Foot of an outdoor pan-tilt camera, between pole plate and fixed pan spindle. Datum: pan axis on the plate's top face; x right, y back, z up.

- Pole plate: four M6 bolts from below at x, y = ±31.8; a 4 mm dowel at (-34, 16).
- Spindle: 48 mm flange, underside at z 20; three M5 threads on a 36 circle, at 90°, 210° and 330°; a 3 mm pin at radius 19, 60°; O-ring 44 x 1.5 under the flange.
- Slip ring, fitted from below: body 22 mm, reaching up into the spindle; flange 42 x 2.4 with three M3 screws on a 35 circle, at 30°, 150° and 270°.
- Cables: 8 mm supply from the front (M16 x 1.5 gland), 5 mm network from the right (M12 x 1.5 gland). Their joints need a dry room.
- A body turns above z 25.
- Load: 80 N weight, 13 N m overturning, 10 N m twist.
- IP66; 50 a year.

Nearly everything here is a bore or a thread along one direction, so I mill it from a 6061 block in two set-ups and drill the gland holes from the sides. An 80 mm square just takes the bolt circle in its corners: each M6 hole keeps about 5 mm of wall, with 14 mm of thread. The M16 gland sets the height. Centred at 12.5 in a 23 mm block, it leaves 4.5 mm below and 2.5 above, and the top stays 2 mm under the turning body.

A 5 mm floor between z 15 and 20 carries the spindle on top and the slip ring underneath. The spindle sits in a 3 mm deep recess with an O-ring groove, and its M5 screws are countersunk from below. Under the floor, a 48 mm room takes the cable joints. A 62 mm step, 4 deep, lets a gasketed lid lie inside the block, so that the base stands flat on the plate. 13 N m over bolts 64 mm apart is only about 100 N a bolt.

The part in CadQuery (millimetres):

```python
"""Base."""

import math
import cadquery as cq

LEAD_IN = 0.5  # chamfer at the mouth of the spindle's recess
TIGHT = 0.02
PITCH = {2: 0.4, 3: 0.5, 4: 0.7, 5: 0.8, 6: 1}  # metric coarse threads
CLEAR = {2: 2.4, 3: 3.4, 4: 4.5, 5: 5.5, 6: 6.6}  # clearance holes
SINK = 2.24  # head of an ISO 10642 screw, in thread diameters
BASE_W, BASE_H, BASE_CORNER = 80, 23, 8
MOUNT_PCD, MOUNT_THREAD = 90, 14  # four M6 bolts come up through the pole plate
MOUNT_PIN, MOUNT_PIN_HOLE = (-34, 16), (4.03, 8)  # a 4 mm dowel in the pole plate fixes the azimuth
LID_D = 62
LID_SEAT = 4
LID_PCD = 55
BASE_ROOM_D, BASE_ROOM_Z = 48, 15
GLAND_Z, SUPPLY_X, NETWORK_Y = 12.5, -10, 4
GLAND_THREAD, GLAND_DRILL, GLAND_WAY, GLAND_REACH = 8.5, 11, 8.5, 19  # depth of thread and tap drill; cable way and its depth
SLIP_PCD = 35
SPINDLE_Z = 20
SPINDLE_FLANGE = 48
SPINDLE_PCD = 36
SPINDLE_ROOM = (22.5, 12.5)  # takes the slip ring
SPINDLE_PIN = (19, 60)
RING_GROOVE = (2, 1.15)


def polar(r, angle):
    return r * math.cos(math.radians(angle)), r * math.sin(math.radians(angle))


def ring_of(pcd, count, start):
    return [polar(pcd / 2, start + 360 * k / count) for k in range(count)]


def level(z):
    """A workplane at height z."""
    return cq.Workplane("XY", origin=(0, 0, z))


def bore(plane, d, depth, points=((0, 0),)):
    """Cutters along the plane's normal, or against it if depth is negative."""
    return plane.pushPoints(points).circle(d / 2).extrude(depth)


def tap_drill_depth(m, depth):
    return depth + 1.6 * PITCH[m]


def tapped(plane, m, depth, points):
    """A blind thread with its tap drill."""
    return bore(plane, m, depth, points).union(bore(plane, m - PITCH[m], tap_drill_depth(m, depth), points))


MOUNT_HOLES, LID_SCREWS = ring_of(MOUNT_PCD, 4, 45), ring_of(LID_PCD, 4, 45)
SPINDLE_SCREWS, SLIP_SCREWS = ring_of(SPINDLE_PCD, 3, 90), ring_of(SLIP_PCD, 3, 30)
GLANDS = [(16, (SUPPLY_X, -BASE_W / 2, GLAND_Z), "XZ"), (12, (BASE_W / 2, NETWORK_Y, GLAND_Z), "YZ")]  # M16 x 1.5, M12 x 1.5

base = (
    cq.Workplane("XY")
    .box(BASE_W, BASE_W, BASE_H, centered=(True, True, False))
    .edges("|Z")
    .fillet(BASE_CORNER)
)

# recess for the spindle's flange
base = (
    base.cut(bore(level(BASE_H), SPINDLE_FLANGE, SPINDLE_Z - BASE_H))
    .faces(">Z")
    .edges(cq.selectors.RadiusNthSelector(-1))
    .chamfer(LEAD_IN)
)
base = base.cut(bore(level(BASE_H), SPINDLE_ROOM[0], -BASE_H))

# groove for the O-ring
groove = (
    level(SPINDLE_Z)
    .circle(SPINDLE_FLANGE / 2)
    .circle(SPINDLE_FLANGE / 2 - RING_GROOVE[0])
    .extrude(-RING_GROOVE[1])
)
base = base.cut(groove)

# mount
base = (
    base.cut(tapped(level(0), 6, MOUNT_THREAD, MOUNT_HOLES))
    .cut(bore(level(0), MOUNT_PIN_HOLE[0], MOUNT_PIN_HOLE[1], [MOUNT_PIN]))
    .cut(bore(level(0), MOUNT_PIN_HOLE[0] - 0.2, MOUNT_PIN_HOLE[1] + 0.6, [MOUNT_PIN]))
)

# room and lid
base = (
    base.cut(bore(level(0), LID_D, LID_SEAT))
    .cut(bore(level(0), BASE_ROOM_D, BASE_ROOM_Z))
    .cut(tapped(level(LID_SEAT), 3, 6, LID_SCREWS))
)

# spindle screws, countersunk from below
room_top = cq.Plane(origin=(0, 0, BASE_ROOM_Z), xDir=(-1, 0, 0), normal=(0, 0, -1))
base = (
    base.copyWorkplane(cq.Workplane(room_top))
    .pushPoints([(-x, y) for x, y in SPINDLE_SCREWS])
    .cskHole(CLEAR[5], SINK * 5, 90, depth=6)
)

# slip ring screws and spindle pin
base = (
    base.cut(bore(level(SPINDLE_Z), 3, BASE_ROOM_Z - SPINDLE_Z, SLIP_SCREWS))
    .cut(bore(level(SPINDLE_Z), 3 - TIGHT, BASE_ROOM_Z - SPINDLE_Z, [polar(*SPINDLE_PIN)]))
)

for m, at, side in GLANDS:
    wall = cq.Workplane(side, origin=at)
    base = (
        base.cut(bore(wall, m, -GLAND_THREAD))
        .cut(bore(wall, m - 1.5, -GLAND_DRILL))
        .cut(bore(wall, GLAND_WAY, -GLAND_REACH))
    )

result = base
```
